We need the lower half of a hinged clamp that wedges two pipe flanges together. Positions are (across, up) in mm from the pipe's axis.

- Flanges: 50.5 mm diameter, 2.85 mm rims, 20 degree backs. Faces are 1.7 mm apart when tight and 2.1 mm with a new gasket; they must still lift out then.
- Hinge pin at (32, 1). The upper half's tongue is 8 mm wide, with a 5.2 mm radius round the pin. It must open past 90 degrees and then stop.
- Bolt pivot at (-36, -10.5). The eye is a 10.5 mm ball, 8 mm across its flats, and swings outward 90 degrees or more.
- Both rivets: 5 mm body, 4 mm tail, 16 mm between heads. The step bears on the inside of one cheek.
- The upper jaw's underside is at +6 when tight; keep clear.

Both pivots pull upward: 1.9 kN at the bolt, 2.14 kN at the hinge. Expect hot caustic and acid rinses, but no bleach. 20,000 a year.

The shape is a curved channel with a fork at one end and cheeks at the other, so I investment cast it in 304. Only the rivet holes are drilled: 5.1 mm on one side and 4.1 mm on the other, in line.

The channel's walls lie on the flange backs at the 1.7 mm gap, and its floor clears the rims by 1.55 mm. With a new gasket the flanges are 0.4 / (2 tan 20°) = 0.55 mm too wide for it. I relieve the last 30 degrees at each end, so they rest 0.55 / sin 30° = 1.1 mm high and don't jam.

The ring bends most near its ends, where the flanges stop supporting it. It is 3.2 mm thick over the channel at the bottom, and the whole section is 9.9 mm deep 30 degrees from the fork's end.

Both gaps are 8.5 mm, which leaves 3.75 mm cheeks. The tongue has 0.5 mm of side play for casting scatter; the fork's round root leaves the corners of the eye only 0.09 mm. The floor between the hinge cheeks is 5.8 mm below the pin: it clears the tongue by 0.6 mm and stops the upper half when it is thrown open.

The model, in FreeCAD:

```python
"""Lower half."""

import FreeCAD as App
import Part
from FreeCAD import Vector
from math import acos, atan2, cos, degrees, radians, sin, sqrt, tan

FLANGE_D, RIM, BEVEL = 50.5, 2.85, 20
PIPE_D = 26.67
FACE_GAP = 1.7  # between the flanges' faces, when the clamp is tight
RING_R, LIP_R, EDGE_R = 30, 22, 0.8
WIDTH, SWELL, BIAS = 16, 3, 0.6
CHANNEL_D, CHANNEL_R = 53.6, 0.8
SEAT_ANGLE, WALL_RELIEF, FLOOR_RELIEF = 30, 1.3, 0.7  # the channel opens out from this angle to each end
HINGE = Vector(0, 32, 1)
BOSS_R = 5.2
CHEEK_TOP = 105
CHEEK_ANGLE = -20
HINGE_FLOOR = 5.8  # the floor between the cheeks, under the pin, stops the upper half
PIVOT, FORK_DROOP = Vector(0, -36, -10.5), 3
JAW_T = 8
JAW_TIP = -44
JAW_BLEND, ROOT_R, CORNER_R = 2.5, 3, 1
SLOT = 8.5
SLOT_ROOT = -29.5
FORK_EDGE_R = 0.6
PIN_HOLE = 5.1
TAIL_HOLE = 4.1
SLOPE = tan(radians(BEVEL))


def polar(r, angle):
    return Vector(0, r * cos(radians(angle)), r * sin(radians(angle)))


def angle_of(v):
    return degrees(atan2(v.z, v.y))


def arc(centre, r, start, end):
    points = [centre + polar(r, a) for a in (start, (start + end) / 2, end)]
    return Part.Arc(*points).toShape()


def join(first, second):
    """The straight edge from the end of one arc to the start of the next."""
    return Part.makeLine(first.Vertexes[-1].Point, second.Vertexes[0].Point)


def beside_jaw(offset, centre, r):
    """The outer point at this offset from the jaw's middle line and at distance r from centre."""
    along = polar(1, FORK_DROOP)
    base = PIVOT + polar(offset, FORK_DROOP + 90)
    gap = base - centre
    run = gap.dot(along)
    return base + along * (-run - sqrt(run ** 2 - gap.dot(gap) + r ** 2))


def flange_back(r):
    """The height of the flange's bevel over its face, at radius r."""
    return RIM + (FLANGE_D / 2 - r) * SLOPE


def back_of(side):
    """The centre of a half's outer arc, and the angle at which its straight back leaves for the hinge; side is 1 above, -1 below."""
    centre = Vector(0, -BIAS, -side * SWELL)
    reach = HINGE - centre
    return centre, angle_of(reach) + side * degrees(acos((RING_R + SWELL - BOSS_R) / reach.Length))


def channel(wall_out=0, floor_out=0):
    """The room for two tri-clamp 50.5 flanges: its walls lie on their bevels, its floor clears their rims."""
    inner, floor = PIPE_D / 2, CHANNEL_D / 2 + floor_out
    mouth = FACE_GAP / 2 + flange_back(inner - wall_out)
    x = FACE_GAP / 2 + flange_back(floor - wall_out) - CHANNEL_R * tan(radians((90 - BEVEL) / 2))
    right = [
        Vector(x + CHANNEL_R * cos(radians(a)), floor - CHANNEL_R + CHANNEL_R * sin(radians(a)), 0)
        for a in (BEVEL, (BEVEL + 90) / 2, 90)
    ]
    left = [Vector(-p.x, p.y, 0) for p in reversed(right)]
    start, end = Vector(mouth, inner, 0), Vector(-mouth, inner, 0)
    section = Part.Wire([
        Part.makeLine(start, right[0]),
        Part.Arc(*right).toShape(),
        Part.makeLine(right[2], left[0]),
        Part.Arc(*left).toShape(),
        Part.makeLine(left[2], end),
        Part.makeLine(end, start),
    ])
    return Part.Face(section).revolve(Vector(0, 0, 0), Vector(1, 0, 0), 360)


def channelled(blank, side):
    """A half with its channel. A larger one, set off centre, relieves both ends, where a new gasket would wedge the flanges."""
    relief = channel(WALL_RELIEF, FLOOR_RELIEF)
    relief.translate(Vector(0, 0, -side * WALL_RELIEF / sin(radians(SEAT_ANGLE))))
    return blank.cut(channel()).cut(relief).removeSplitter()


def slotted_arc(outline, slot_edge_r):
    """A clamp half from its side outline: rounded edges, and the open slot for the bolt."""
    half = outline.translated(Vector(-WIDTH / 2, 0, 0)).extrude(Vector(WIDTH, 0, 0))
    half = half.makeFillet(EDGE_R, [e for e in half.Edges if abs(abs(e.CenterOfMass.x) - WIDTH / 2) < 0.01])

    w, bend, mouth = SLOT / 2, SLOT_ROOT - SLOT / 2, 2 * JAW_TIP - SLOT_ROOT
    a, b = Vector(-w, mouth, -RING_R), Vector(-w, bend, -RING_R)
    c, d = Vector(w, bend, -RING_R), Vector(w, mouth, -RING_R)
    slot = Part.Wire([
        Part.makeLine(a, b),
        Part.Arc(b, Vector(0, SLOT_ROOT, -RING_R), c).toShape(),
        Part.makeLine(c, d),
        Part.makeLine(d, a),
    ])
    half = half.cut(Part.Face(slot).extrude(Vector(0, 0, 2 * RING_R)))

    # the rims of the slot, without the upright lines where its sides meet its round end
    rims = [
        e for e in half.Edges
        if e.CenterOfMass.y < SLOT_ROOT
        and abs(e.CenterOfMass.y - bend) > 0.01
        and all(abs(v.X) < w + 0.01 for v in e.Vertexes)
    ]
    return half.makeFillet(slot_edge_r, rims)


def lower_casting():
    centre, back = back_of(-1)
    origin = Vector(0, 0, 0)
    up = FORK_DROOP + 90

    # the cheek's arc leaves the boss tangentially and aims for a point on the lip
    boss_end = HINGE + polar(BOSS_R, CHEEK_TOP)
    chord = polar(LIP_R, CHEEK_ANGLE) - boss_end
    cheek_r = -chord.dot(chord) / (2 * chord.dot(polar(1, CHEEK_TOP)))
    cheek_centre = boss_end - polar(cheek_r, CHEEK_TOP)

    # centres of the blends from the lip to the cheek and to the jaw, and of the jaw's root
    blend_r, reach = LIP_R + JAW_BLEND, cheek_centre.Length
    turn = acos((blend_r ** 2 + reach ** 2 - (cheek_r - JAW_BLEND) ** 2) / (2 * blend_r * reach))
    cheek_blend = polar(blend_r, angle_of(cheek_centre) + degrees(turn))
    jaw_blend = beside_jaw(JAW_T / 2 - JAW_BLEND, origin, blend_r)
    root_centre = beside_jaw(-JAW_T / 2 - ROOT_R, centre, RING_R + SWELL + ROOT_R)

    root_angle = angle_of(root_centre - centre)
    cheek_end = angle_of(cheek_blend - cheek_centre)
    lip_start, lip_end = angle_of(cheek_blend), angle_of(jaw_blend)
    tip = PIVOT + polar(JAW_TIP - PIVOT.y + CORNER_R, FORK_DROOP)
    across = polar(JAW_T / 2 - CORNER_R, up)

    ring = arc(centre, RING_R + SWELL, root_angle, back)
    boss = arc(HINGE, BOSS_R, back, CHEEK_TOP)
    cheek = arc(cheek_centre, cheek_r, CHEEK_TOP, cheek_end)
    lip_top = arc(cheek_blend, JAW_BLEND, cheek_end, lip_start + 180)
    lip = arc(origin, LIP_R, lip_start, lip_end)
    jaw_top = arc(jaw_blend, JAW_BLEND, lip_end + 180, up)
    upper_corner = arc(tip + across, CORNER_R, up, up + 90)
    lower_corner = arc(tip - across, CORNER_R, up + 90, up + 180)
    root = arc(root_centre, ROOT_R, up, root_angle + 180)
    outline = Part.Wire([
        ring, join(ring, boss), boss, cheek, lip_top, lip, jaw_top,
        join(jaw_top, upper_corner), upper_corner,
        join(upper_corner, lower_corner), lower_corner,
        join(lower_corner, root), root,
    ])
    half = slotted_arc(Part.Face(outline), FORK_EDGE_R)

    # the room between the cheeks
    room = Part.makeBox(SLOT, 2 * RING_R, RING_R, Vector(-SLOT / 2, 0, HINGE.z - HINGE_FLOOR))
    room = room.makeFillet(FORK_EDGE_R, [e for e in room.Edges if e.Length > 1.5 * RING_R])
    return channelled(half.cut(room), -1)


half = lower_casting()
for hole, way in ((PIN_HOLE, 1), (TAIL_HOLE, -1)):
    for place in (HINGE, PIVOT):
        half = half.cut(Part.makeCylinder(hole / 2, WIDTH, place, Vector(way, 0, 0)))

result = half.removeSplitter()
Part.show(result)
```
